Two of these decks in each freezer rack carry and guide a sliding drawer, so 2,000 are needed a year. Take the front edge of the sliding surface, at mid-width, as datum. The drawer is 132.4 mm wide, 132.8 mm at its tail, and its flat floor is 1.2 mm thick with boxes lying on it. A slot in the floor, 20 mm wide on the centre line, runs from 9.2 to 307 mm back when the drawer is shut. The deck must stop the slot's rear end after 290 mm of travel, and release the drawer when it is lifted; there is 1.5 mm of room to lift. Uprights are welded on at the sides, with inner faces 136.4 mm apart and welds 5.2 and 9.2 mm above datum. A rear panel's bends begin 381.4 mm back. At full travel the front edge carries 40 N, and up to 52 N while the drawer is pulled. Service runs from −86 °C to a 121 °C autoclave.

The drawer slides on this deck in frost and wash water, so I use bare stainless 304, 0.8 mm thick. Two flanges, 14 mm high overall, stiffen the web, guide the drawer with 1.0 to 1.2 mm a side, and give the uprights a flat face for both rows of welds. The length is 381.4 mm, which ends where the rear panel's bends begin.

The stop is a bridge lanced from the web, 15 mm wide and 6 mm long. Its rear edge is cut square and stands at 307 − 290 = 17 mm. It rises 1 mm: enough to catch most of the 1.2 mm floor, 0.2 mm below the boxes, and low enough to clear within the 1.5 mm lift. Its sides slope at 45° and stay joined to the web. It has 2.5 mm a side in the slot, more than the drawer's side play, so it never rubs there.

A turret punch cuts the blank and forms the bridge in one stroke; a brake bends the flanges.

The model, in build123d:

```python
"""Channel. Base and shelf deck: a flanged web, with the bridge of the out-stop.

The origin lies on the web's underside, 0.8 mm below the datum; y runs back, z up.
"""

from math import radians, tan
from build123d import *

T = 0.8  # gauge of this deck
WALL = 1.2  # gauge of the drawer; only a default below, every call here gives T
CORNER = 2
LENGTH = 383
WIDTH = 138
CHANNEL_L, CHANNEL_W, CHANNEL_H = LENGTH - 2 * T, WIDTH - 2 * T, 14
STOP_Y, STOP_L, STOP_W, STOP_H = 11, 6, 15, 1  # its cut edge stands square to the pull, and passes under the boxes
X = Vector(1, 0, 0)
Z = Vector(0, 0, 1)
ABOVE = (Align.CENTER, Align.MIN)


def setback(angle, t=WALL):
    """From the start of a bend to its outside corner."""
    return 2 * t * tan(radians(angle / 2))


def flange(heel, run, rise, width, reach, corner=CORNER, t=WALL, angle=90):
    """A bend and its leg: sheet that comes along run turns toward rise. heel: middle of the outside corner."""
    start = setback(angle, t)
    with BuildPart() as leg:
        with BuildSketch(Plane.XZ.offset(start)):
            Rectangle(width, t, align=ABOVE)
        revolve(axis=Axis((0, -start, 2 * t), X), revolution_arc=angle)
        with BuildSketch(Plane.XY.rotated((angle, 0, 0))) as straight:
            with Locations((0, start)):
                Rectangle(width, reach - start, align=ABOVE)
            if corner:
                fillet(straight.vertices().group_by(Axis.Y)[-1], corner)
        extrude(amount=t)
    return Plane(heel, run.cross(rise), rise).location * leg.part


def make_top():
    with BuildPart() as top:
        with BuildSketch():
            Rectangle(CHANNEL_W - 4 * T, CHANNEL_L, align=ABOVE)
        extrude(amount=T)
        for side in (-1, 1):
            add(flange((side * CHANNEL_W / 2, CHANNEL_L / 2, 0), side * X, Z, CHANNEL_L, CHANNEL_H, t=T))
    return top.part


with BuildPart() as channel:
    add(make_top())
    for z, mode in ((T, Mode.ADD), (0, Mode.SUBTRACT)):
        with BuildSketch(Plane.XZ.offset(-STOP_Y)):
            with Locations((0, z)):
                Trapezoid(STOP_W, STOP_H, 45, align=ABOVE)
        extrude(amount=-STOP_L, mode=mode)

result = channel.part
```
